This shaft carries the rotor of a 400 W servo motor at up to 5000 rpm and passes 3.82 N m at peak; 50,000 a year. Stations run from the mounting face, positive outward. The driven end is 14 h6 out to +30, with a 5 x 5 x 20 mm key, round at its inner end, and an M4 thread 15 mm deep. An oil seal for 15 mm runs from -1 to +3. A 15 x 35 x 11 bearing, rear face at -14.5, locates the shaft both ways; a 10 x 26 x 8 bearing, rear face at -80.5, slides in its housing. The punched core fills -21 to -65, with a 16.01 mm bore and a key tab 3.96 mm wide that reaches in to 7 mm radius. A 3 mm balance ring with a 16 mm bore lies against each end. An encoder hub with an 8 mm bore is drawn on by an M3 screw, against the shaft's end at -92.5. Loads are 196 N radial at +15 and 68 N axial.

Bending is greatest at the front bearing's centre, at -9: 196 N × 24 mm = 4.7 N m, or 14 MPa on 15 mm. C45 carries that without hardening, so the neighbours set the diameters. It is turned from bar at both ends, and its running seats are ground. The seal's lip is what soft C45 doesn't stand: at 5000 rpm it rubs at 3.9 m/s, and would wear a groove and leak. So the journal is induction hardened from -1 to +3, to at least 45 HRC, before it is ground; grinding then takes out any distortion.

A 19 mm collar from -14.5 to -18 is the largest diameter. The front bearing stops against its front, and the first balance ring against its rear. A groove 1.1 mm wide and 14.3 mm in diameter takes a circlip ahead of the bearing, so thrust is held both ways.

Behind the collar everything steps down, 16.04, 13, 10 and 7.98 mm, so core, rings, bearing and encoder all go on from the rear. The core's keyway is 4 mm wide and runs out at the neck, which lets the tabs slide in. In a punched bore that comes out at 16.1 mm, a plain 16.04 mm seat would have 0.06 mm of play. So a straight knurl, DIN 82 RAA with 0.5 mm pitch, is rolled on the seat from -19 to -68; its crests, at 16.2 mm, still bite 0.1 mm there, and grip core and rings. The model leaves it off.

The journals are 4 µm over the bearings' bores. The front keyway is 4.98 mm wide, so the key sits tight.

The model, in CadQuery:

```python
"""Shaft."""

import cadquery as cq

LEAD_IN = 0.4
SHAFT_D, SHAFT_OUT = 14, 30  # the standard length, which couplings and gearboxes expect
KEY_W, KEY_L, KEYWAY_W, KEYWAY_DEPTH = 5, 20, 4.98, 3  # keyway 5 P9, a tight fit
TIP_THREAD, TIP_THREAD_L = 4, 15
BEARING_GRIP = 0.004  # journals k5; with the bore's own tolerance it takes 6 um of the bearings' C3 play, which is 8 um and more
PRESS = 0.04
PITCH = {2: 0.4, 2.5: 0.45, 3: 0.5, 4: 0.7}
FRONT_BEARING = (15, 35, 11)
REAR_BEARING = (10, 26, 8)
FRONT_BEARING_Z, REAR_BEARING_Z = -14.5, -80.5  # their rear faces
RETAINER_Z = FRONT_BEARING_Z + FRONT_BEARING[2]
CLIP_GROOVE_D = 14.3
CLIP_GROOVE_W = 1.1
WAVE_GAP = 1
STACK_MIDDLE_Z = -43
CORE_SHEET_T, PACK_SHEETS = 1, 22
PACK_L = CORE_SHEET_T * PACK_SHEETS
CORE_FRONT_Z, CORE_REAR_Z = STACK_MIDDLE_Z + PACK_L, STACK_MIDDLE_Z - PACK_L
CORE_BORE = 16
CORE_KEYWAY_W = 4
CORE_KEYWAY_DEPTH = 1.2
BALANCE_T = 3
COLLAR_D, NECK_D, TAIL_D = 19, 13, 8
JOURNAL_Z, TAIL_END_Z, TAIL_THREAD_L = 4.5, -92.5, 10


def revolved(points):
    """A half section, from (diameter, z) points, revolved about z."""
    return cq.Workplane("XZ").polyline([(d / 2, z) for d, z in points]).close().revolve(360, (0, 0), (0, 1))


def drilled(thread, length):
    """Depth of the tap drill's full diameter under a blind thread."""
    return length + 2.5 * PITCH[thread]


def tapped_hole(thread, length):
    """Half section of a blind tapped hole, from z = 0 down, with the drill's point."""
    core, depth = thread - PITCH[thread], drilled(thread, length)
    return [(0, 0), (thread, 0), (thread, -length), (core, -length), (core, -depth), (0, -depth - 0.3 * core)]


def seat_plane(y, z):
    """The floor of a keyway, at height y and station z: its own x runs along the shaft, and its own z points outward."""
    return cq.Plane(origin=(0, y, z), xDir=(0, 0, 1), normal=(0, 1, 0))


WAVE_Z = REAR_BEARING_Z - WAVE_GAP
JOURNAL_D, REAR_JOURNAL_D = FRONT_BEARING[0] + BEARING_GRIP, REAR_BEARING[0] + BEARING_GRIP
CORE_SEAT_D, TAIL_SEAT_D = CORE_BORE + PRESS, TAIL_D - 0.02
COLLAR_Z, NECK_Z = CORE_FRONT_Z + BALANCE_T, CORE_REAR_Z - BALANCE_T - 1
REAR_SHOULDER_Z = REAR_BEARING_Z + REAR_BEARING[2]
SHAFT_FRONT = [(SHAFT_D - 1.2, SHAFT_OUT), (SHAFT_D, SHAFT_OUT - 0.6), (SHAFT_D, JOURNAL_Z), (JOURNAL_D, JOURNAL_Z - 1),
               (JOURNAL_D, FRONT_BEARING_Z), (COLLAR_D, FRONT_BEARING_Z), (COLLAR_D, COLLAR_Z)]
SHAFT_REAR = [(TAIL_SEAT_D - 2 * LEAD_IN, TAIL_END_Z), (TAIL_SEAT_D, TAIL_END_Z + LEAD_IN), (TAIL_SEAT_D, WAVE_Z),
              (REAR_JOURNAL_D - 2 * LEAD_IN, WAVE_Z), (REAR_JOURNAL_D, WAVE_Z + LEAD_IN), (REAR_JOURNAL_D, REAR_SHOULDER_Z), (NECK_D, REAR_SHOULDER_Z),
              (NECK_D, NECK_Z), (CORE_SEAT_D - 0.6, NECK_Z), (CORE_SEAT_D, NECK_Z + 0.8), (CORE_SEAT_D, COLLAR_Z)]

KEY_SEAT = seat_plane(SHAFT_D / 2 - KEYWAY_DEPTH, SHAFT_OUT - KEY_L + KEY_W / 2)

# Under the oil seal, from -1 to +3, the journal is induction hardened to at least 45 HRC before it is ground
# The knurl on the seat of the core and the balance rings is rolled on the lathe, and not drawn:
# straight, DIN 82 RAA, pitch 0.5, from -19 to -68, crests at 16.2
keyway = (
    cq.Workplane(KEY_SEAT)
    .moveTo(KEY_L - KEY_W / 2, -KEYWAY_W / 2)
    .lineTo(0, -KEYWAY_W / 2)
    .threePointArc((-KEYWAY_W / 2, 0), (0, KEYWAY_W / 2))
    .lineTo(KEY_L - KEY_W / 2, KEYWAY_W / 2)
    .close()
    .extrude(KEY_W)
)
# The keyway that clocks the core's two packs runs out to the rear
core_keyway = (
    cq.Workplane(seat_plane(CORE_BORE / 2 - CORE_KEYWAY_DEPTH, (CORE_FRONT_Z + NECK_Z) / 2))
    .slot2D(CORE_FRONT_Z - NECK_Z + CORE_KEYWAY_W, CORE_KEYWAY_W)
    .extrude(CORE_KEYWAY_W)
)
clip_groove = revolved([(CLIP_GROOVE_D, RETAINER_Z), (COLLAR_D, RETAINER_Z),
                        (COLLAR_D, RETAINER_Z + CLIP_GROOVE_W), (CLIP_GROOVE_D, RETAINER_Z + CLIP_GROOVE_W)])

result = (
    revolved([(0, SHAFT_OUT), *SHAFT_FRONT, *SHAFT_REAR[::-1], (0, TAIL_END_Z)])
    .cut(clip_groove)
    .cut(revolved([(d, SHAFT_OUT + z) for d, z in tapped_hole(TIP_THREAD, TIP_THREAD_L)]))
    .cut(revolved([(d, TAIL_END_Z - z) for d, z in tapped_hole(3, TAIL_THREAD_L)]))
    .cut(keyway)
    .cut(core_keyway)
)
```
